A satellite's reaction wheel needs a flywheel that, with its 15 g magnet ring, stores at least 25 mN m s at 6,000 rpm. Heights here are in mm from the face of the shaft's 8 mm collar, positive toward the upper bearing. The shaft's 6.02 mm seat rises 3.8 from that face. The four-pole magnet ring, 37.96 outside, 33 bore and 7 high, must sit from -15 to -8 and needs a magnetic return path round it; a fixed winding of 32 diameter stands inside, up to -7. Frame posts leave a 52 diameter, screw heads stand below -17.3, and the upper bearing's housing starts at +4.9. It works in vacuum from -20 to 60 °C, must run true, and three are needed a year.

The mass belongs at the rim, and the magnets need iron behind them, so one cup does both jobs. Stainless 430 is magnetic, dense, and needs no plating that could flake into the bearings.

The outside is 46 mm, 3 mm clear of the posts. The wall is 4 mm behind the magnets and 6 mm above them, where the bore narrows to 34 and still clears the winding by 1 mm. The step between the bores sets the magnets' height. The cup has 4.15e-5 kg m² and the ring adds 0.5e-5: 4.6e-5 × 628 = 29 mN m s.

The web is 3.3 mm thick and its outer face slopes down to the rim. A low hub lengthens the shaft bore to 4.1 mm for the press fit, and stays 0.8 mm below the bearing housing. Rim, magnet seat and shaft bore are turned in one chucking, so that they share an axis and little is left to balance.

CAD program (build123d, mm):

```python
"""Rotor. Flywheel and back iron in one: with the magnet ring 4.6e-5 kg m2, or 29 mN m s at 6,000 rpm. The face of the shaft's collar is at z = 26.5."""

from build123d import *

ROTOR_D, ROTOR_Z, ROTOR_BORE, ROTOR_FLOOR, ROTOR_TOP, ROTOR_FLAT, HUB_D, HUB_TOP = 46, 10, 34, 26.5, 29.8, 32, 14, 30.6
MAGNET_SEAT = 38
MAGNET_TOP = 18.5
SHAFT_SEAT = 6
ROTOR_INSIDE = [(MAGNET_SEAT / 2 + 0.4, ROTOR_Z), (MAGNET_SEAT / 2, ROTOR_Z + 0.4), (MAGNET_SEAT / 2, MAGNET_TOP), (ROTOR_BORE / 2, MAGNET_TOP), (ROTOR_BORE / 2, ROTOR_FLOOR),
                (SHAFT_SEAT / 2 + 0.3, ROTOR_FLOOR), (SHAFT_SEAT / 2, ROTOR_FLOOR + 0.3)]
ROTOR_OUTSIDE = [(HUB_D / 2, HUB_TOP), (HUB_D / 2, ROTOR_TOP), (ROTOR_FLAT / 2, ROTOR_TOP), (ROTOR_D / 2, ROTOR_FLOOR + 0.5), (ROTOR_D / 2, ROTOR_Z + 0.4), (ROTOR_D / 2 - 0.4, ROTOR_Z)]
outline = [*ROTOR_INSIDE, (SHAFT_SEAT / 2, HUB_TOP), *ROTOR_OUTSIDE]

with BuildPart() as piece:
    with BuildSketch(Plane.XZ):
        Polygon(*outline, align=None)
    revolve(axis=Axis.Z)

result = piece.part
```
